This lever works a robot's elbow through a rod. Its datum is its own axis, and y runs along that axis from the rod's mid-plane.

- Drive: reducer output at y 100, 140 mm across, entering 4 mm; six M12 bolts from outside and an 8 mm dowel on a 112 mm circle. Grease stands there.
- Inner support: ball bearing 50 × 80 × 16 mm, y 34 to 50, in the lower arm's hub. That hub has an 82 mm radius and fills everything inboard of y 50.
- Rod: eye 48 mm wide, 170 mm from the axis, on a pin in 30 mm bores. Rod and crank stand 30° to 140° apart.
- Stops: two 32 mm buffers at radius 106, y 49 to 85, on the lower arm, 19.3° ahead of its line and 189° behind. Contact at 28.7° and 141°.
- Turret cheek at y 107, with a hole for a 4 mm gauge pin that meets the level crank 128 mm out from the axis and 10 mm above it.

The rod pulls up to 12.1 kN, worst at 30°. Make 400 a year.

The rod pulls in the middle plane while the drive sits 100 mm to one side, so the lever is bent sideways as well as turned. A sand casting in A356 can join a hub, a plate and a fork in one piece.

The plate lies at y 54 to 78, just outside the arm's hub. At 30° the pull along the crank is 10.5 kN, 66 mm from the plate's middle, which makes 690 N m. With the crosswise pull and its twist that is some 80 MPa over 120 by 24 mm, about half the yield of heat-treated A356.

The fork is 72 mm wide inside and holds the pin on both sides of the rod. 

A 50 mm spigot fits the bearing, and its 58 mm shoulder touches only the inner ring. The M12 threads are blind, so grease stays in.

A horn on each flank meets its buffer with a radial face, which gives the stop its full 106 mm lever.

The model, in FreeCAD:

```python
"""Crank."""

import math
import FreeCAD as App
import Part
from FreeCAD import Vector

CRANK_L = 170  # short sides of the parallelogram
DRAFT = 1.5  # degrees on sand castings
LEAD = 0.5  # lead-in chamfer of seats and spigots
GRIP = 0.02  # on a seat that a bearing ring is pressed onto, and on the width of the dowel's slot
FLOAT = 0.5  # end play of a bearing or pin that must not locate its link a second time
PITCH = {3: 0.5, 4: 0.7, 5: 0.8, 6: 1, 8: 1.25, 10: 1.5, 12: 1.75, 16: 1.5}  # M16 is the fine thread of cable glands
TAP_DRILL = {3: 2.5, 4: 3.3, 5: 4.2, 6: 5, 8: 6.8, 10: 8.5, 12: 10.2, 16: 14.5}
MAIN_DOWEL = (8, 20)
SLOT_PLAY = 0.5  # each way, toward the axis and from it, in the slot that takes the reducer's dowel
ZERO_D = 4  # a gauge pin of this size passes from link to link when an axis stands at its zero
BUFFER_D = 32
RV_OUT_D = 140
RV_BOLT_PCD = 112
RV_PILOT_DEPTH = 4  # the carrier enters its link so far
J2_Y = 100  # the reducer's output face, from the rod's mid-plane
RV_DOWEL_TURN = 30
CRANK_ZERO = (128, 10)  # the gauge pin's place from the crank's axis; it comes through the turret's cheek into the level crank
ARM_HUB_FAR = 50
ARM_Y = J2_Y + RV_PILOT_DEPTH  # face of the crank's hub
J3_STOP_R = 106
CRANK_BEARING, CRANK_SHOULDER_D = (50, 80, 16), 58  # 6010; the shoulder bears on its inner ring alone
CRANK_HUB_R, CRANK_IN, CRANK_OUT, EYE_R = 75, 54, 78, 37
CRANK_DISH_Y = 70  # floor of the hub's grease room
HORN_TURN, HORN_R, HORN_ROOT_R, HORN_FLAT = 48, 8, 20, 6  # a horn on each flank meets its buffer, which then stands so far off the crank's axis, with a radial face
CLEVIS_IN, CLEVIS_OUT = 36, 65
PIN_D = 30
PIN_HEAD_D = 38
PIN_HEAD = 4
PIN_Y = CLEVIS_OUT - PIN_HEAD
X, Y = Vector(1, 0, 0), Vector(0, 1, 0)


def ring(pcd, count, start=0):
    """Places (x, z) on a pitch circle, counted anticlockwise as seen from below the face, where z points down."""
    return [(pcd / 2 * math.cos(a), -pcd / 2 * math.sin(a)) for a in (math.radians(start + 360 * k / count) for k in range(count))]


def outline(corners, y, inset=0):
    """An outline lies like a belt round circles (x, z, r), anticlockwise; a negative r is an inside corner."""
    circles = [(x, z, r - inset) for x, z, r in corners]
    following = circles[1:] + circles[:1]
    turns = [math.atan2(zb - za, xb - xa) - math.acos((ra - rb) / math.hypot(xb - xa, zb - za))
             for (xa, za, ra), (xb, zb, rb) in zip(circles, following)]

    def point(circle, turn):
        x, z, r = circle
        return Vector(x + r * math.cos(turn), y, z + r * math.sin(turn))

    edges = []
    for here, there, turn, next_turn in zip(circles, following, turns, turns[1:] + turns[:1]):
        sweep = (next_turn - turn) % (2 * math.pi)
        if there[2] < 0:
            sweep -= 2 * math.pi
        a, b, c = point(here, turn), point(there, turn), point(there, next_turn)
        edges.append(Part.LineSegment(a, b).toShape())
        edges.append(Part.Arc(b, point(there, turn + sweep / 2), c).toShape())
    return Part.Wire(edges)


def round_rim(solid, y, radius):
    return solid.makeFillet(radius, [e for e in solid.Edges if abs(e.CenterOfMass.y - y) < 0.01])


def across(corners, y0, y1, mid, draft=DRAFT, inset=0):
    """An outline in x and z, drawn from y0 to y1, widest at mid and drafted from there."""
    slope = math.tan(math.radians(draft))
    levels = sorted({y0, mid, y1}, reverse=True)
    return Part.makeLoft([outline(corners, y, inset + abs(y - mid) * slope) for y in levels], True, True)


def round_across(d, y0, y1, mid, draft=DRAFT):
    """The same with a disc about the crank's axis."""
    slope = math.tan(math.radians(draft))
    return Part.makeCone(d / 2 - abs(y0 - mid) * slope, d / 2 - abs(y1 - mid) * slope, y1 - y0, Vector(0, y0, 0), Y)


def seat(x, y, side, d, depth):
    """A round recess with a lead-in, in a face that looks along +Y or -Y."""
    return [
        Part.makeCylinder(d / 2, depth, Vector(x, y - side * depth, 0), Y * side),
        Part.makeCone(d / 2, d / 2 + LEAD, LEAD, Vector(x, y - side * LEAD, 0), Y * side),
    ]


def dowel_slot(y, pcd, turn, size):
    """The reducer's dowel slides into a radial slot, whose flanks clock the crank while the pilot alone centres it."""
    corners = [(*ring(pcd + 2 * way * SLOT_PLAY, 1, turn)[0], (size[0] + GRIP) / 2) for way in (-1, 1)]
    depth = size[1] / 2 + 1
    return [
        across(corners, y - LEAD, y, y, draft=45, inset=-LEAD),
        Part.Face(outline(corners, y - LEAD)).extrude(Vector(0, LEAD - depth, 0)),
    ]


RV_BOLT_SPOTS = ring(RV_BOLT_PCD, 3, 46) + ring(RV_BOLT_PCD, 3, 74)  # in pairs between the gears inside the reducer
CRANK_MID = 60  # parting
CRANK_SPIGOT_END = ARM_HUB_FAR - CRANK_BEARING[2] + 1
CLEVIS_GAP = [(CRANK_L - 29, -50, 12), (CRANK_L + 50, -50, 12), (CRANK_L + 50, 50, 12), (CRANK_L - 90, 50, 12), (CRANK_L - 90, 32, 12), (CRANK_L - 70, -11, -25)]


def pin_cuts(x, outer, plays):
    """Bores and head recesses for a link pin in a fork whose faces lie at outer; play under a head lets the screw clamp the bearing, not the fork."""
    cuts = []
    for side, y, play in zip((-1, 1), outer, plays):
        floor = PIN_Y - play
        cuts.append(Part.makeCylinder((PIN_HEAD_D + 1) / 2, y - floor + 1, Vector(x, side * floor, 0), Y * side))
        cuts += seat(x, side * floor, side, PIN_D, PIN_Y - CLEVIS_IN + 1)
    return cuts


def horn(side):
    """Root and tip of the horn on the crank's upper or lower flank."""
    corners = [(J3_STOP_R, HORN_ROOT_R - BUFFER_D / 2, -HORN_ROOT_R), (J3_STOP_R + HORN_FLAT, -HORN_R - BUFFER_D / 2, HORN_R)]
    c, s = math.cos(math.radians(HORN_TURN)), math.sin(math.radians(HORN_TURN))
    return [(out * c - aside * s, side * (out * s + aside * c), r) for out, aside, r in corners]


def crank_skin():
    plate = across([(0, 0, CRANK_HUB_R + 0.5), *horn(-1), (CRANK_L, 0, EYE_R + 4), *horn(1)[::-1]], CRANK_IN, CRANK_OUT, CRANK_MID)
    plate = round_rim(plate, CRANK_OUT, 3)
    plate = round_rim(plate, CRANK_IN, 2)

    # shoulder of the bearing, with a fillet where it meets the plate
    skin = plate.fuse(round_across(CRANK_SHOULDER_D, ARM_HUB_FAR, CRANK_MID, CRANK_MID))
    root = Vector(0, CRANK_IN, 0)
    skin = skin.makeFillet(2.5, [e for e in skin.Edges if e.CenterOfMass.distanceToPoint(root) < 0.01])

    hub = round_across(2 * CRANK_HUB_R, CRANK_OUT - 4, ARM_Y, CRANK_OUT - 4, draft=1)
    clevis = across([(100, 28, 10), (100, -28, 10), (CRANK_L, 0, EYE_R + 2)], -CLEVIS_OUT, CRANK_MID, CRANK_MID, draft=1)
    clevis = round_rim(clevis, -CLEVIS_OUT, 5)
    return skin.fuse(hub).fuse(clevis).removeSplitter()


def crank_room():
    return Part.Face(outline(CLEVIS_GAP, CLEVIS_IN)).extrude(Vector(0, -2 * CLEVIS_IN, 0))


def crank_dish():
    return round_rim(round_across(76, CRANK_DISH_Y, ARM_Y + 10, ARM_Y + 10, draft=5), CRANK_DISH_Y, 8)


cuts = [crank_room(), crank_dish()]

# J3 carrier pilot
cuts += seat(0, ARM_Y, 1, RV_OUT_D, RV_PILOT_DEPTH)

# J3 carrier bolts; a blind thread is drilled three pitches deeper
for x, z in RV_BOLT_SPOTS:
    for d, depth in ((12, 24), (TAP_DRILL[12], 24 + 3 * PITCH[12])):
        cuts.append(Part.makeCylinder(d / 2, depth + 0.1, Vector(x, J2_Y - depth, z), Y))

cuts += pin_cuts(CRANK_L, (CLEVIS_OUT, CRANK_OUT), (FLOAT, 0))

# J3 dowel
cuts += dowel_slot(J2_Y, RV_BOLT_PCD, RV_DOWEL_TURN, MAIN_DOWEL)

# crank zero
cuts.append(Part.makeCylinder(ZERO_D / 2, 10.1, Vector(CRANK_ZERO[0], CRANK_OUT - 10, CRANK_ZERO[1]), Y))

# grease way, a long drilling with a thread at its mouth
for d, depth in ((TAP_DRILL[6], CRANK_HUB_R - 34), (6, 11)):
    cuts.append(Part.makeCylinder(d / 2, depth + 0.1, Vector(CRANK_HUB_R - depth, (CRANK_OUT + ARM_Y) / 2, 0), X))

# bearing seat
r = (CRANK_BEARING[0] + GRIP) / 2
spigot = Part.makeCylinder(r, CRANK_MID - CRANK_SPIGOT_END, Vector(0, CRANK_SPIGOT_END, 0), Y)
spigot = spigot.makeChamfer(LEAD, [e for e in spigot.Edges if abs(e.CenterOfMass.y - CRANK_SPIGOT_END) < 0.01])

crank = crank_skin().fuse(spigot).removeSplitter()
for cut in cuts:
    crank = crank.cut(cut)

result = crank
Part.show(result)
```
